- 3,000 a year, from a glass shop with lathes and torches but no moulds.
- Covers a laboratory crucible against dust, lets sample gas out, and carries a lifting loop. It rests by weight alone and must not slide off.
- Datum: the plane where it rests on the cup's rim, on the cup's axis.
- Cup: 48 +0/-0.8 mm outside, with a straight wall below the rim. The rim's outer edge is R1.5, so its crown lies 1.5 mm in from the outside. Any cup must fit, with at least 1 mm of play on diameter.
- Loop: quartz glass, 4 mm rod, 14.5 mm outside, upright on the axis. Its centre is 9.75 mm above the datum. The two parts meet on a flat plane 4 mm above the datum, and the joint must last at 1100 °C.
- Load: 50 N down through the loop, cold, with twice the strength in hand.
- No wider than 60 mm.
- Meets hot acid vapour and sudden cooling in air.

The loop is quartz and its joint must live at 1100 °C, so the lid is quartz too and the two can be fused. It is formed on a glass lathe from 53 x 2 mm tube, closed and flattened.

The bore is sized to 49 +0.8/-0 mm, giving 1 to 2.6 mm of play for gas and for any cup. The skirt reaches 5.5 mm down, past the rounded rim and on to the straight wall. The inside corner is R1.5, like the rim, so the crown stays on the flat until the skirt touches. R3.5 outside is concentric and keeps the wall at 2 mm.

The bead left by closing the tube becomes a mound 14 mm across and 1.5 mm high, with an R1 fillet up to the loop. Under 50 N, a 2 mm plate on the 45 mm rim circle sees about 14 MPa with the skirt ignored, against a strength of 48.

The part in CadQuery (millimetres):

```python
"""Lid. Origin: the middle of the flat underside, which seats on the cup's rim."""

import math

import cadquery as cq

WALL = 2  # of cup and lid
RIM_R = 1.5  # the rim's outer edge, up to its crown
LID_D = 53
BORE_R = LID_D / 2 - WALL
SKIRT_DROP = 5.5  # below the seat
SEAT_CORNER_R = RIM_R  # so the crown stays on the flat seat even with the skirt against the cup
CORNER_R = SEAT_CORNER_R + WALL
FOOT_D = 14  # the mound that carries the ring
FOOT_H = 1.5
FOOT_BLEND_R = 2
ROD_D = 4
EYE_D = 6.5
RING_D = EYE_D + 2 * ROD_D
MELT = 1  # the ring settles this far as it is fused on, and that glass flows out as the fillet
WELD_R = 1
RING_Z = WALL + FOOT_H + RING_D / 2 - MELT  # centre, over the lid's seat
NECK_Z = WALL + FOOT_H + WELD_R / 2  # the weld's waist, where ring and lid meet flat


def fused_cover():
    """Lid and ring as one, after the weld has flowed."""
    edge_z = WALL / 2 - SKIRT_DROP

    # the foot is a spherical cap, blended into the flat top
    foot_r = ((FOOT_D / 2) ** 2 + FOOT_H**2) / (2 * FOOT_H)
    foot_z = WALL + FOOT_H - foot_r  # the sphere's centre
    blend_z = WALL + FOOT_BLEND_R
    blend_x = math.sqrt((foot_r + FOOT_BLEND_R) ** 2 - (blend_z - foot_z) ** 2)
    share = foot_r / (foot_r + FOOT_BLEND_R)
    foot_end = (blend_x * share, foot_z + (blend_z - foot_z) * share)

    cover = (
        cq.Workplane("XZ")
        .moveTo(0, 0)
        .lineTo(BORE_R - SEAT_CORNER_R, 0)
        .tangentArcPoint((BORE_R, -SEAT_CORNER_R), relative=False)
        .lineTo(BORE_R, edge_z)
        .tangentArcPoint((LID_D / 2, edge_z), relative=False)  # fire-polished edge
        .lineTo(LID_D / 2, WALL - CORNER_R)
        .tangentArcPoint((LID_D / 2 - CORNER_R, WALL), relative=False)
        .lineTo(blend_x, WALL)
        .tangentArcPoint(foot_end, relative=False)
        .tangentArcPoint((0, WALL + FOOT_H), relative=False)
        .close()
        .revolve(360, (0, 0, 0), (0, 1, 0))
    )
    ring_r = (EYE_D + ROD_D) / 2
    ring = (
        cq.Workplane(obj=cq.Solid.makeTorus(ring_r, ROD_D / 2))
        .rotate((0, 0, 0), (1, 0, 0), 90)
        .translate((0, 0, RING_Z))
    )
    weld = cq.selectors.BoxSelector(
        (-ring_r, -ring_r, 0), (ring_r, ring_r, RING_Z), boundingbox=True
    )
    return cover.union(ring).edges(weld).fillet(WELD_R)  # the weld has no notch


above_neck = cq.Workplane("XY", origin=(0, 0, NECK_Z)).box(
    LID_D, LID_D, RING_D, centered=(True, True, False)
)
lid = fused_cover().cut(above_neck)

result = lid
```
